A wall-mounted switch box is a folded channel, open at top and bottom. This part closes each end; 40,000 are needed a year. Depths run back from the door's face, widths from the box's centreline.

- Channel: 1.5 mm sheet, 167 mm between side walls, inner back face at depth 75.5, front edges at 1.25 on the right and 1.85 on the left. The door must seat on the right one.
- Three conduit entries at depth 49.5: one central, one 49.5 to each side. The installer opens each to 22.2, 28.2 or 34.9 mm with hand tools.
- The left wall has its own conduit hole at depth 52, centred 22.5 mm in from this part's outer face. A 3/4 inch conduit locknut must lie flat there, at both ends of the box; the room to keep for it is 37 mm across.
- The bottom one carries two M5 earth studs at depth 18, 25 mm either side of centre.
- The top one carries a bracket near its right side that takes repeated blows, estimated at 630 N.
- Indoors, painted with the box.

I use 1.5 mm DC01, which shears and flanges cleanly and spot welds to the channel. Flanges 12 mm deep run along both sides and the back, giving the electrodes room and stiffening the sheet against the bracket's blows. Those still need an endurance test.

The front edge stops at depth 2.75, 1.5 mm behind the channel's right edge and 0.9 mm behind its left, so the door touches only the channel.

Each entry is three concentric cuts sheared right through. The rings hang on two 4 mm ties each and the slug on one 3 mm tie, so the installer can break out just the size needed. The slug and the outer ring are set 0.5 mm inward.

An arc of 18.5 mm radius is cut from the side flange to clear the locknut. I cut it from both side flanges, although only the left wall has conduit holes: the same part, turned over, then fits top and bottom.

The model, in CadQuery:

```python
"""End wall."""

import cadquery as cq

SHEET, DOOR_T = 1.5, 1.2
BOX_W, BOX_H, BOX_FRONT, BOX_BACK = 170, 194, 1.25, 77
DOOR_GAP = 1
CORNER_R = 3.6
EDGE_R = 2.4
DOOR_H = BOX_H + 2 * (DOOR_GAP + DOOR_T)
MID_Z, WALL_X, FLOOR_Y = DOOR_H / 2, BOX_W / 2 - SHEET, BOX_BACK - SHEET
END_DROP, END_FLANGE = 1, 12
KNOCKOUTS, TIE_W, SLUG_TIE_W, SHEAR_GAP = (22.2, 28.2, 34.9), 4, 3, 0.06
END_KNOCKOUT_PITCH, END_KNOCKOUT_Y = 49.5, 49.5
SIDE_KNOCKOUT_Y, SIDE_KNOCKOUT_Z = 52, (MID_Z - 73.5, MID_Z + 73.5)
KNOCKOUT_STEP = 0.5
LOCKNUT_D = 37  # room for a 3/4 inch conduit locknut
BOTTOM_Z = MID_Z - BOX_H / 2 + END_DROP
END_KNOCKOUTS = [(k * END_KNOCKOUT_PITCH, END_KNOCKOUT_Y) for k in (-1, 0, 1)]


def shear_line(d):
    """One cut of the knockouts, right through the sheet: the slug hangs on one tie at +y, each ring on two."""
    cuts = (
        cq.Workplane("XY")
        .pushPoints(END_KNOCKOUTS)
        .circle((d + SHEAR_GAP) / 2)
        .circle((d - SHEAR_GAP) / 2)
        .extrude(-2 * SHEET)
    )
    ties = cq.Workplane("XY")
    if d > KNOCKOUTS[0]:
        ties = ties.pushPoints(END_KNOCKOUTS).rect(TIE_W, 2 * d)
    else:
        ties = ties.pushPoints([(x, y + d / 2) for x, y in END_KNOCKOUTS]).rect(SLUG_TIE_W, d)
    return cuts.cut(ties.extrude(-2 * SHEET))


def tray(width, length, depth, inset):
    """The solid inside a drawn tray whose outer face is at z = 0; inset is 0 for its outside, the thickness for its inside."""
    return (
        cq.Workplane("XY", origin=(0, 0, -depth))
        .rect(width - 2 * inset, length - 2 * inset)
        .extrude(depth - inset)
        .edges("|Z")
        .fillet(CORNER_R - inset)
        .faces(">Z")
        .edges()
        .fillet(EDGE_R - inset)
    )


def end_wall_form(inset, depth=END_FLANGE):
    """The end wall's outside or inside; y = 0 is the door's face, and the tray runs on past it."""
    top = cq.Workplane("XY", origin=(0, 0, -inset))
    # the knockouts' outer rings and slugs are sunk
    rings = (
        top.pushPoints(END_KNOCKOUTS)
        .circle(KNOCKOUTS[2] / 2)
        .circle(KNOCKOUTS[1] / 2)
        .extrude(-KNOCKOUT_STEP)
        .cut(
            cq.Workplane("XY", origin=(0, 0, -inset))
            .pushPoints(END_KNOCKOUTS)
            .rect(TIE_W, 2 * KNOCKOUTS[2])
            .extrude(-KNOCKOUT_STEP)
        )
    )
    slugs = (
        cq.Workplane("XY", origin=(0, 0, -inset))
        .pushPoints(END_KNOCKOUTS)
        .circle(KNOCKOUTS[0] / 2)
        .extrude(-KNOCKOUT_STEP)
        .cut(
            cq.Workplane("XY", origin=(0, 0, -inset))
            .pushPoints([(x, y + KNOCKOUTS[0] / 2) for x, y in END_KNOCKOUTS])
            .rect(SLUG_TIE_W, SLUG_TIE_W)
            .extrude(-KNOCKOUT_STEP)
        )
    )
    return tray(2 * WALL_X, 2 * FLOOR_Y, depth, inset).cut(rings).cut(slugs)


wall = end_wall_form(0).cut(end_wall_form(SHEET))
wall = wall.intersect(
    cq.Workplane("XY", origin=(0, BOX_FRONT + SHEET, 0))
    .box(2 * BOX_W, BOX_BACK, 4 * END_FLANGE, centered=(True, False, True))
)

# the flanges clear the side knockouts
wall = wall.cut(
    cq.Workplane("YZ")
    .center(SIDE_KNOCKOUT_Y, BOTTOM_Z - SIDE_KNOCKOUT_Z[0])
    .circle(LOCKNUT_D / 2)
    .extrude(BOX_W, both=True)
)

for d in KNOCKOUTS:
    wall = wall.cut(shear_line(d))

result = wall
```
